Design the runner on which a 53 N underwater vehicle stands, and which also gives it buoyancy and houses its trim weights. From mid length, a 3 mm web is welded along it over ±84 mm. End tips seat at ±178 mm; each has a plug 16 mm long and 28.45 mm across, with an O-ring of 2 mm cord in a 25.3 mm groove, widening to 29.4 mm over its last 7 mm, and one M3 screw from above, 4.5 mm from the seat. Weights 27 mm across stack up to 49 mm deep behind a plug. A strap of 32 mm bore grips the runner 120 mm ahead of the middle. It must stay dry at 1.5 MPa and bear the whole vehicle on one tip, 194 mm from the middle. 120 a year.

A sealed tube does all three jobs. In 6061-T6, 32 x 2 mm and 356 mm long, it weighs about 180 g and displaces 286 ml, so it lifts the vehicle by some 110 g in the sea. The strap fits its plain outside, and the 28 mm bore passes the weights with 0.5 mm all round.

Standing on one tip bends it by 53 N x 110 mm at the end of the web: 4.4 MPa on a section modulus of 1,330 mm³. Pressure adds 12 MPa of hoop stress.

Both ends are turned alike, so any tip fits. Each has a 28.5 mm seal seat, then a 29.5 mm relief where the single screw hole lies outboard of the O-ring. The ring is not squeezed until it has passed the hole.

The part in build123d (millimetres):

```python
"""Skid."""

import math
from collections import namedtuple
from build123d import *

SIDES = (-1, 1)  # here the rear and front ends
X = Vector(1, 0, 0)
Z = Vector(0, 0, 1)
CLEAR = {2: 2.4, 2.5: 2.9, 3: 3.4, 4: 4.5, 5: 5.5, 6: 6.6}  # ISO 273 medium holes
POINT = 0.3  # height of a 118 degree drill point, per diameter
Drilled = namedtuple("Drilled", "at along d depth tap tap_depth pitch countersink ream", defaults=(0, 0, 0, 0, 0))


def drilled(at, along, d, depth, countersink=0):
    return Drilled(Vector(at), Vector(along), d, depth, countersink=countersink)


def radial(angle):
    """The way out from the X axis, turned from Y toward Z."""
    return Vector(0, math.cos(math.radians(angle)), math.sin(math.radians(angle)))


def around(x, d, angles):
    """Places on a diameter, each with its way in."""
    return [(X * x + radial(a) * d / 2, -radial(a)) for a in angles]


def stepped(start, *steps, edge=0.4, bore=False):
    """The (x, diameter) points of a turned face, from (diameter, to x) steps. Its proud corners are chamfered."""
    way, points = (-1 if bore else 1), []
    for k, (d, end) in enumerate(steps):
        before = way * (d - steps[k - 1][0]) if k else math.inf
        after = way * (d - steps[k + 1][0]) if k + 1 < len(steps) else math.inf
        first, last = (round(min(edge, rise / 4), 1) if d and rise > 0 else 0 for rise in (before, after))
        points += [(start, d - way * 2 * first), (start + first, d)] if first else [(start, d)]
        points += [(end - last, d), (end, d - way * 2 * last)] if last else [(end, d)]
        start = end
    return points


def flipped(points):
    arcs = [()] + [point[2:] for point in points[:0:-1]]
    return [(-point[0], point[1], *arc) for point, arc in zip(reversed(points), arcs)]


SKID_END = 178
TUBE_D = 32
TUBE_BORE = 28
PLUG_SEAT = 28.5
PLUG_LENGTH = 16
PLUG_SCREW_X = 4.5
PLUG_RELIEF, PLUG_RELIEF_LENGTH, SMALL_LEAD_IN = 29.5, 7, 1.4


def plug_seat(end):
    relief = end - PLUG_RELIEF_LENGTH
    return [(end - PLUG_LENGTH - 2, TUBE_BORE), (end - PLUG_LENGTH - 1.5, PLUG_SEAT), (relief - SMALL_LEAD_IN, PLUG_SEAT), (relief, PLUG_RELIEF), (end - 0.2, PLUG_RELIEF), (end, PLUG_RELIEF + 0.4)]


def tube_holes(x, angles, d=TUBE_D):
    return [drilled(*place, CLEAR[3], 4) for place in around(x, d, angles)]


SKID_OUT = stepped(-SKID_END, (TUBE_D, SKID_END), edge=0.3)
SKID_IN = flipped(plug_seat(SKID_END)) + plug_seat(SKID_END)
SKID_HOLES = [hole for end in SIDES for hole in tube_holes(end * (SKID_END - PLUG_SCREW_X), [90])]


def half_section(outside, inside=None):
    """What is revolved about X, from (x, diameter) points. A third number is the radius of an arc that reaches the point."""
    inside = inside or [(outside[0][0], 0), (outside[-1][0], 0)]
    with BuildSketch() as section:
        with BuildLine():
            for points in (outside, inside, [outside[0][:2], inside[0][:2]], [outside[-1][:2], inside[-1][:2]]):
                for a, b in zip(points, points[1:]):
                    if len(b) == 3:
                        RadiusArc((a[0], a[1] / 2), (b[0], b[1] / 2), b[2])
                    elif math.dist(a[:2], b) > 1e-6:
                        Line((a[0], a[1] / 2), (b[0], b[1] / 2))
        make_face()
    return section.sketch


def cut_holes(holes):
    for hole in holes:
        d = hole.ream or hole.d
        wall = [(0, hole.tap), (hole.tap_depth, hole.tap), (hole.tap_depth, d)] if hole.tap else [(0, d)]
        if hole.countersink:
            wall = [(0, hole.countersink), ((hole.countersink - d) / 2, d)]
        section = half_section(wall + [(hole.depth, d), (hole.depth + POINT * d, 0)])
        revolve(along(hole.at, hole.along) * section, Axis(hole.at, hole.along), mode=Mode.SUBTRACT)


def along(at, way, up=None):
    """The place that lays a piece's X along way."""
    way = Vector(way)
    return Plane(at, x_dir=way, z_dir=up or (Z if abs(way.X) > 0.5 else X)).location


with BuildPart() as skid:
    revolve(half_section(SKID_OUT, SKID_IN), Axis.X)
    cut_holes(SKID_HOLES)

result = skid.part
```
